Design the link between a welding robot's bend and twist joints. Datum: where the two axes cross; x rearward, y right, mm.

- Bend reducer's output: face y = 63, looking left, 62 across, eight M4 threads on 46, a 4 dowel at radius 23. The forearm's still rim is at y = 67. Straight above the bend axis it has a notch 8 wide and 4 deep; the link needs one facing it, so that a gauge dropped into both sets the joint's zero.
- Twist reducer: seat x = −54, facing forward, body 86, flange 115, eight M4 on 102.
- A 20 bearing tube passes through the bend reducer. Its flange, 53.5 across, lies at y = 59, under the heads of the bend reducer's screws.
- That face and the twist seat place a bevel gear pair, so each must hold ±0.05.
- A grease cup, 108 across with an 86 spigot, sits at x = −30: four M4 on 96.

A torch cable enters from behind and above, so only the right side may carry. Loads are 12 N m from the tool and 50 N m peak about the bend axis. It hangs far out; weight matters. 600 a year.

With only the right side free to carry, the body is a ring for the twist reducer with one ear reaching back to the bend reducer. A356 aluminium keeps it light, and sand casting joins ring and ear without a seam. It is cast ring down and milled from four sides.

The ring is 124 mm across and 24 mm deep. Round its 86 mm bore that leaves metal for the reducer's threads in front and the cup's behind.

The ear is about 10 mm thick and 94 mm wide where it leaves the ring. The tool's 12 N m sideways gives 12,000 / (94 × 10² / 6) = 8 MPa. Its back is milled at y = 66, 1 mm clear of the forearm's rim. A recess 3 mm deep centres the bend reducer's output.

Between that output and the tube's flange 4 mm of aluminium is left, clamped flat by both. The 20 mm hole is reamed, so the tube slips in without pressing.

CAD program (CadQuery, mm):

```python
"""Wrist body."""

import math
import cadquery as cq

STOCK = 3  # on cast faces that are machined
DRAFT = 2
PITCH = {4: 0.7}
TAP_DRILL = {4: 3.3}
CLEAR = {4: 4.5}
NOTCH_WIDTH = 8
NOTCH_LENGTH = 16
TIGHT = 0.03

# size 20
J5_OUT_D, J5_OUT_Z, J5_OUT_PCD, J5_DOWEL = 62, 17, 46, 4
# size 25
J6_BODY, J6_PCD, J6_COUNT, J6_SCREW = 86, 102, 8, 4
WAVE_OUT_SCREWS = 8

J5_SEAT = 80
J5_OUTPUT, J6_SEAT, RING_TOP, RING_D, EAR_R, EAR_INSIDE, EAR_SEAT = J5_SEAT - J5_OUT_Z, -54, -30, 124, 47, 55.5, 59
CUP_D, CUP_PCD = 108, 96
QUILL_D = 20
QUILL_FLANGE = 53.5
LEAD = 0.5  # the chamfer of a fit


def polar(r, degrees):
    return r * math.cos(math.radians(degrees)), r * math.sin(math.radians(degrees))


def tapped(places, size, depth):
    thread = places.circle(size / 2).extrude(-depth)
    drill = places.circle(TAP_DRILL[size] / 2).extrude(-depth - 3 * PITCH[size])
    return thread.union(drill)


# As cast, with its stock; the mould parts under the ring.
low, shoulder = J6_SEAT - STOCK, polar(EAR_R, 88)
height, back = RING_TOP - J6_SEAT + STOCK + 2, J5_OUTPUT + 3 + STOCK + 2
parting = cq.Plane(origin=(low, 0, 0), xDir=(0, 0, -1), normal=(1, 0, 0))


def ring_section(z):
    """The drafted outline of the ring at height z above the parting."""
    by = z * math.tan(math.radians(DRAFT))
    side, top = RING_D / 2 + 1, back - 3
    lean = math.atan2(side - EAR_R, top - 14)
    x0, y0 = side - by, by - RING_D / 2
    y1 = 14 - by * math.tan(lean / 2)
    x2, y2 = EAR_R - by * math.cos(lean) / (1 + math.sin(lean)), top - by
    r = RING_D / 2 - 1 - by  # of the lower corners
    t = (60 - by) * math.tan(lean / 2)  # from the upper bend to the ends of its arc
    x1, y3 = x0 - t * math.sin(lean), y1 + t * math.cos(lean)
    return (
        cq.Workplane(parting)
        .workplane(offset=z)
        .moveTo(r - x0, y0)
        .lineTo(x0 - r, y0)
        .tangentArcPoint((x0, y0 + r), relative=False)
        .lineTo(x0, y1 - t)
        .tangentArcPoint((x1, y3), relative=False)
        .lineTo(x2, y2)
        .lineTo(-x2, y2)
        .lineTo(-x1, y3)
        .tangentArcPoint((-x0, y1 - t), relative=False)
        .lineTo(-x0, y0 + r)
        .tangentArcPoint((r - x0, y0), relative=False)
        .close()
        .val()
    )


def lug_section(z):
    """The drafted outline of the lug at height z above the parting."""
    by = z * math.tan(math.radians(DRAFT))
    return (
        cq.Workplane(parting)
        .workplane(offset=z)
        .center(0, 3 - RING_D / 2)
        .rect(22 - 2 * 3, 14 - 2 * 3)
        .offset2D(3 - by)
        .val()
    )


ear = (
    cq.Workplane("XZ")
    .moveTo(shoulder[0], -shoulder[1])
    .threePointArc((EAR_R, 0), shoulder)
    .lineTo(low, EAR_R + 2)
    .lineTo(low, -EAR_R - 2)
    .close()
    .extrude(-100)
)
ear_sides = (
    cq.Workplane("XY")
    .polyline([(low, EAR_INSIDE - 0.7), (EAR_R + 1, EAR_INSIDE + 1.4), (EAR_R + 1, back - 2.5), (low, back)])
    .close()
    .extrude(60, both=True)
)
ring = cq.Solid.makeLoft([ring_section(0), ring_section(height)], True)
lug = cq.Solid.makeLoft([lug_section(0), lug_section(18)], True)  # lug on the ring

part = ear.intersect(ear_sides).union(cq.Workplane(obj=ring)).union(cq.Workplane(obj=lug))

# milled faces
j6_seat = cq.Workplane("ZY", origin=(J6_SEAT, 0, 0))
j5_face = cq.Workplane("ZX", origin=(0, J5_OUTPUT + 3, 0))
part = part.cut(j6_seat.rect(RING_D + 8, RING_D + 26).extrude(9))
part = part.cut(j5_face.center(0, -4).rect(116, 116).extrude(9))

# bore of the ring, with the recess for the cup
bore_r, cup_r = J6_BODY / 2, (CUP_D + 1) / 2
ring_bore = (
    cq.Workplane("XY")
    .polyline(
        [
            (J6_SEAT, 0),
            (J6_SEAT, bore_r + LEAD),
            (J6_SEAT + LEAD, bore_r),
            (RING_TOP - LEAD, bore_r),
            (RING_TOP, bore_r + LEAD),
            (RING_TOP, cup_r),
            (RING_TOP + 5, cup_r),
            (RING_TOP + 5, 0),
        ]
    )
    .close()
    .revolve(360, (0, 0), (1, 0))
)
part = part.cut(ring_bore)

j6_screws = cq.Workplane("ZY", origin=(J6_SEAT, 0, 0)).polarArray(J6_PCD / 2, 22.5, 360, J6_COUNT)
cup_screws = cq.Workplane("YZ", origin=(RING_TOP, 0, 0)).polarArray(CUP_PCD / 2, 45, 360, 4)
part = part.cut(tapped(j6_screws, J6_SCREW, 10)).cut(tapped(cup_screws, 4, 14))

# seat of the output, bore of the quill and seat of its flange
out_r, flange_r = J5_OUT_D / 2, (QUILL_FLANGE + 0.7) / 2
ear_bore = (
    cq.Workplane("XY")
    .polyline(
        [
            (0, J5_OUTPUT + 3),
            (out_r + LEAD, J5_OUTPUT + 3),
            (out_r, J5_OUTPUT + 3 - LEAD),
            (out_r, J5_OUTPUT),
            (QUILL_D / 2, J5_OUTPUT),
            (QUILL_D / 2, EAR_SEAT),
            (flange_r, EAR_SEAT),
            (flange_r, EAR_SEAT - 5),
            (0, EAR_SEAT - 5),
        ]
    )
    .close()
    .revolve(360, (0, 0), (0, 1))
)
part = part.cut(ear_bore)

dowel = (
    cq.Workplane("ZX", origin=(0, J5_OUTPUT, 0))
    .moveTo(0, -J5_OUT_PCD / 2)
    .circle((J5_DOWEL - TIGHT) / 2)
    .extrude(-8.5)
)
out_screws = (
    cq.Workplane("ZX", origin=(0, J5_OUTPUT, 0))
    .polarArray(J5_OUT_PCD / 2, 22.5, 360, WAVE_OUT_SCREWS)
    .circle(CLEAR[4] / 2)
    .extrude(-8.5)
)
part = part.cut(dowel).cut(out_screws)

# zero notch, outward from radius 42
notch = (
    cq.Workplane("ZX", origin=(0, J5_OUTPUT + 3 - 4, 42 + NOTCH_LENGTH / 2))
    .rect(NOTCH_LENGTH, NOTCH_WIDTH)
    .extrude(4 + STOCK)
    .edges("|Y")
    .fillet(3.5)
)
part = part.cut(notch)

result = part
```
